Design the right-hand cover of a robot's forearm. It closes in a motor's tail and the wires that run to the wrist. Use the wrist pivot as origin, x forward, y up, heights from the forearm's flat side.

- The flat runs from x = −193 to a round nose of 46 mm radius about the pivot, and is 92 mm high.
- M3 threads: (−134, 39.5), (−186, −37), (−65, −39.5), (21, 34), (35, −20).
- Motor tail: 40 mm square at x = −129, 7 mm high. Two plug pairs lie lengthwise there: one beside it at (−132, −28), its middle 7 mm high, and one over its end at (−124, −14), its middle 18 mm high; allow 28 mm with their wires.
- From there the wires run forward to the pivot. Their bend is 9 mm high at x = −25.

Closed-cell foam, 1.5 mm thick, seals the rim and should be squeezed to 1 mm, however hard the screws are tightened. Wet clay splashes the cover and is wiped off. It carries no load but knocks. We build 300 arms a year.

High over the plugs, low over the wires and flat at the rim: that shape suits moulding. I use flame-retardant PC-ABS in a two-part mould that parts on the rim, with sloping sides so the part releases.

The base plate is 3.5 mm thick and 237 × 91 mm, just inside the flat. A box rises 33 mm above the plate's underside round the plugs. Its roof is 2.5 mm thick, which leaves 31.5 mm inside above the forearm, with the foam's gap. Its sloping sides are thicker, from 2.7 mm at the lower side to 3.8 mm at the rear. Ahead of it a wedge starts at 18 mm and slopes down toward the nose, following the wires. Near x = −25 it still has about 11 mm inside. 

Under each screw a foot, 1 mm high, stands on the metal. The screw clamps the foot, so the foam keeps its 1 mm. The outer creases and the corners under both roofs are rounded, so that a knock finds no notch. The wall isn't even: the box's thick rear side cools more slowly than the roof and may sink a little, which harms neither fit nor seal. A mould for 300 covers a year is lightly used; I accept that for the one-piece shape.

The model, in build123d:

```python
"""Motor cover. The wrist pivot lies at x = 400 and y is up; z = 0 is the plate's underside, 1 mm off the forearm's flat."""

from math import atan2, cos, degrees, radians, sin, tan
from build123d import *

FOREARM = 400
COVER_WALL = 2.5
COVER_FILLET = COVER_WALL / 2  # where two walls of a moulded cover meet
DRAFT = 1
FOAM_GAP = 1
FOOT_RIM = 1.5
CLEAR = {2: 2.4, 2.5: 2.9, 3: 3.4, 4: 4.5, 5: 5.5, 6: 6.6, 8: 9}


def polar(r, angle, x=0, y=0):
    return (x + r * cos(radians(angle)), y + r * sin(radians(angle)))


def corners(w, h, x=0, y=0):
    return [(x + i * w / 2, y + j * h / 2) for i, j in ((1, 1), (-1, 1), (-1, -1), (1, -1))]


FORE_HALF = 56
CHEEK_Y = 50
SIDE_X, SIDE_R, SIDE_T = 208, 45, 3.5
BOX_FOOT, BOX_ROOF, BOX_Y = (219, 321, -43, 32), (236, 309, -41, 25), 84  # x from, x to, y from, y to; BOX_Y, like CHEEK_Y, FORE_HALF and WEDGE_Y, is measured from the forearm's middle
WEDGE_Y, WEDGE_END, WEDGE_HALF = 69, 438, 33
RIGHT_BOLTS = [(266, 39.5), (214, -37), (335, -39.5), polar(40, 58, FOREARM), polar(40, -30, FOREARM)]


def up(z, x=0, y=0):
    return Plane((x, y, z), (1, 0, 0), (0, 0, 1))


def outline(plane, points, r=0):
    """A polygon on the plane; a third number rounds that corner, r all the others."""
    area = sum(a[0] * b[1] - a[1] * b[0] for a, b in zip(points, [*points[1:], points[0]]))
    with BuildSketch() as sketch:
        Polygon(*[p[:2] for p in (points if area > 0 else points[::-1])], align=None)
        for x, y, *own in points:
            if radius := own[0] if own else r:
                fillet(sketch.vertices().sort_by_distance((x, y, 0))[0], radius)
    return plane * sketch.face()


def oblong(plane, w, h, r, x=0, y=0):
    return outline(plane, corners(w, h, x, y), r)


def tongue(plane, start, r, end=FOREARM, corner=6):
    """Outline of a fork cover: square behind, round about the wrist's pivot."""
    with BuildSketch() as sketch:
        with BuildLine():
            Polyline((end, r), (start, r), (start, -r), (end, -r))
            ThreePointArc((end, -r), (end + r, 0), (end, r))
        make_face()
        fillet(sketch.vertices().group_by(Axis.X)[0], corner)
    return plane * sketch.face()


def lean(length):
    return length * tan(radians(DRAFT))


def rod(plane, d, start, end, spot=(0, 0), d_end=None):
    at = Plane(plane.location * Pos(*spot, start))
    return Solid.make_cylinder(d / 2, end - start, at) if d_end is None else Solid.make_cone(d / 2, d_end / 2, end - start, at)


def creases(part, least=10):
    """The edges at which the surface turns by more than this angle."""
    normals = {}
    for face in part.faces():
        for edge in face.edges():
            normals.setdefault(edge, []).append(face.normal_at(edge @ 0.5))
    return ShapeList(edge for edge, pair in normals.items() if pair[0].get_angle(pair[-1]) > least)


def screw_wells(seat, spots, m, head, through, high):
    """Takes a moulded cover's screw holes, and the wells over them, out of the part that is being built."""
    add([rod(seat, head, 0, high, spot, head + lean(high) + 0.1) for spot in spots], mode=Mode.SUBTRACT)
    add([rod(seat, CLEAR[m], -through - 2 * FOAM_GAP, 0, spot) for spot in spots], mode=Mode.SUBTRACT)


def cover_feet(rim, spots, m):
    """The feet under a moulded cover's rim: the screws clamp these, and the foam round them keeps its thickness."""
    return [rod(rim, CLEAR[m] + 2 * FOOT_RIM, -FOAM_GAP, 0, spot, CLEAR[m] + 2 * FOOT_RIM + 0.4) for spot in spots]


def motor_box(inset):
    """The box over the motor's tail and the wedge over the wires, or the room in them; z = 0 is the plate's underside."""
    roof, wedge = BOX_Y - CHEEK_Y - 1 - inset, WEDGE_Y - CHEEK_Y - 1 - inset
    root = SIDE_T - 1 if not inset else -1
    with BuildPart() as box:
        loft([oblong(up(z), x1 - x0 - 2 * inset, z1 - z0 - 2 * inset, 6, (x0 + x1) / 2, (z0 + z1) / 2) for z, (x0, x1, z0, z1) in ((root, BOX_FOOT), (roof, BOX_ROOF))], ruled=True)
        fillet(box.edges().group_by(Axis.Z)[-1], 3)
    with BuildPart() as ramp:
        extrude(tongue(up(root), BOX_ROOF[1] - 12, WEDGE_HALF - inset, WEDGE_END - WEDGE_HALF, 8), wedge - root + 3, taper=12)
        slope = degrees(atan2(WEDGE_Y - FORE_HALF - 2, WEDGE_END - BOX_FOOT[1]))
        split(bisect_by=Plane(Pos(BOX_FOOT[1], 0, wedge) * Rot(0, slope, 0)), keep=Keep.BOTTOM)
        fillet(ramp.faces().sort_by(Axis.Z).filter_by(lambda f: f.normal_at().Z > 0.9)[-1].edges(), 1.5)
        add(box.part)
    return ramp.part


with BuildPart() as cover:
    extrude(tongue(up(0), SIDE_X, SIDE_R + 0.4), SIDE_T, taper=3)
    fillet(cover.edges().group_by(Axis.Z)[-1], 1)
    add(motor_box(0))
    fillet([e for e in creases(cover.part) if e.center().Z > 1], COVER_FILLET)
    add(motor_box(COVER_WALL), mode=Mode.SUBTRACT)
    add(cover_feet(up(0), RIGHT_BOLTS, 3))
    screw_wells(up(SIDE_T), RIGHT_BOLTS, 3, 6.5, SIDE_T, 20)

result = cover.part
```
